Links a robot joint's reducer to the next piece of the arm. Datum: the reducer's output face; distances run away from it.
- Reducer: turning ring of 96 mm diameter, with a 35 mm centring recess 4.5 mm deep and twelve M8 threads on a 74 mm circle.
- Around the ring, the fixed housing's face is level with the datum from 136 to 148 mm diameter. A bought lip seal, seated on 133 mm diameter, wipes it.
- Next piece: a 126 mm bore, 12.8 mm deep, whose mouth lies at 7 mm. Twelve M5 countersunk screws enter radially, 6.5 mm past the mouth. A 1.5 mm O-ring lies in the mouth's chamfer.
- A steel cable tube, 20 mm outside and 17 inside, ends at 4 mm and turns with this part.
- Load: 382 N m continuous, 645 N m peak.
- Outdoors; the gear's grease must stay in. 100 a year.

Every interface is round and shares one axis, so I turn the part from 6061 bar and add the bolt circle and radial threads afterwards.

A 4 mm pilot centres it in the reducer. The floor is 8 mm thick and takes the twelve M8 screws. At peak each has to hold 645 / (0.037 × 12) = 1.5 kN by friction. Their heads sit in a 100 mm dish. Bolted up dry, this joint would let the gear's grease creep from the centring recess to the screw holes. So the face is bedded on flange sealant, with an unbroken bead between the pilot and the holes. The screws are tightened while it is wet, so that metal still meets metal, and each refitting needs clean faces and a fresh bead.

Outside the ring the face steps back by 1 mm, so it turns clear of the fixed housing. A groove 5 mm wide and 2.5 mm deep there holds the lip seal.

The spigot is 125.9 mm across and 12 mm long. Its wall is about 13 mm thick, which gives the M5 screws a long thread in aluminium. Each carries 645 / (0.063 × 12) = 0.85 kN at peak.

The cable tube is bonded into an 8 mm deep seat against a step, and the floor's 17 mm hole continues its bore.

The model, in CadQuery:

```python
"""Shoulder output flange. z = 0 is the reducer's output face; the brief's distances run toward -z, and the pilot stands up into the reducer."""

import cadquery as cq

CLEAR = {2.5: 2.9, 3: 3.4, 4: 4.5, 5: 5.5, 6: 6.6, 8: 9, 10: 11, 12: 13.5}
LEAD_IN = 0.5
TIGHT = 0.02
BOND = 0.05

SEAM_GAP = 1
BAND_T = 0.5
HEAD_SINK = 0.3
SPIGOT_PLAY = 0.1
FACE_GROOVE = (1.5, 5, 2.5)  # for the lip seal in each turning gap: land outside it, width, depth


class LARGE:
    pilot = 35
    tube = (20, 17)


PILOT_H = 4


class SHOULDER_SEAM:
    d = 142
    spigot = 126
    band = 13
    m = 5
    count = 12


class SHOULDER:
    drive = LARGE
    seam = SHOULDER_SEAM
    rim = (146, 7)
    floor = 8
    gear = (135, 67, 101.6, 96, 16, 17)
    out_pcd = 74
    out_m = 8
    out_count = 12


def spigot_outline(seam, z, bore):
    """Corners of a spigot below its shoulder at z, from the shoulder round to the bore."""
    r, end = (seam.spigot - SPIGOT_PLAY) / 2, z - seam.band + 1
    return [(r, z), (r, end + LEAD_IN), (r - LEAD_IN, end), (bore / 2, end)]


def spigot_threads(body, z, seam, bore):
    """The heads lie a little under a thin steel band that covers them."""
    head_r = seam.d / 2 - BAND_T - HEAD_SINK
    depth = (seam.d - bore) / 2 + 1
    screw = cq.Workplane("YZ", origin=(head_r - depth, 0, z - seam.band / 2)).circle(seam.m / 2).extrude(depth)
    for k in range(seam.count):
        body = body.cut(screw.rotate((0, 0, 0), (0, 0, 1), (k + 0.5) * 360 / seam.count))
    return body


def spigot_bore(seam):
    return seam.spigot - 5.2 * seam.m if seam.m > 3 else seam.spigot - 18


def flange_section(j):
    (d, t), m, seam, c = j.rim, j.drive, j.seam, LEAD_IN
    pilot, face, seat, way, dish = (m.pilot - TIGHT) / 2, j.gear[3] / 2 - 1, (m.tube[0] + BOND) / 2, m.tube[1] / 2, spigot_bore(seam)
    return [(seat + 0.3, PILOT_H), (pilot - c, PILOT_H), (pilot, PILOT_H - c), (pilot, 0), (face, 0), (face, -SEAM_GAP), (d / 2 - c, -SEAM_GAP), (d / 2, -SEAM_GAP - c), (d / 2, c - t), (d / 2 - c, -t),
            *spigot_outline(seam, -t, dish), (dish / 2, -j.floor), (way + 1, -j.floor), (way, 1 - j.floor), (way, -4), (seat, -4), (seat, PILOT_H - 0.3)]


def face_groove(j):
    """Its outer and inner diameter."""
    outer = j.rim[0] - 2 * FACE_GROOVE[0]
    return outer, outer - 2 * FACE_GROOVE[1]


j = SHOULDER

# the face at z = 0 is bedded on flange sealant, which keeps the gear's grease from the screw holes
part = cq.Workplane("XZ").polyline(flange_section(j)).close().revolve(360, (0, 0, 0), (0, 1, 0))

outer, inner = face_groove(j)
part = part.cut(cq.Workplane("XY", origin=(0, 0, -SEAM_GAP)).circle(outer / 2).circle(inner / 2).extrude(-FACE_GROOVE[2]))

output_screws = (
    cq.Workplane("XY", origin=(0, 0, -j.floor))
    .polarArray(j.out_pcd / 2, 0, 360, j.out_count)
    .circle(CLEAR[j.out_m] / 2)
    .extrude(j.floor)
)
part = part.cut(output_screws)

result = spigot_threads(part, -j.rim[1], j.seam, spigot_bore(j.seam))
```
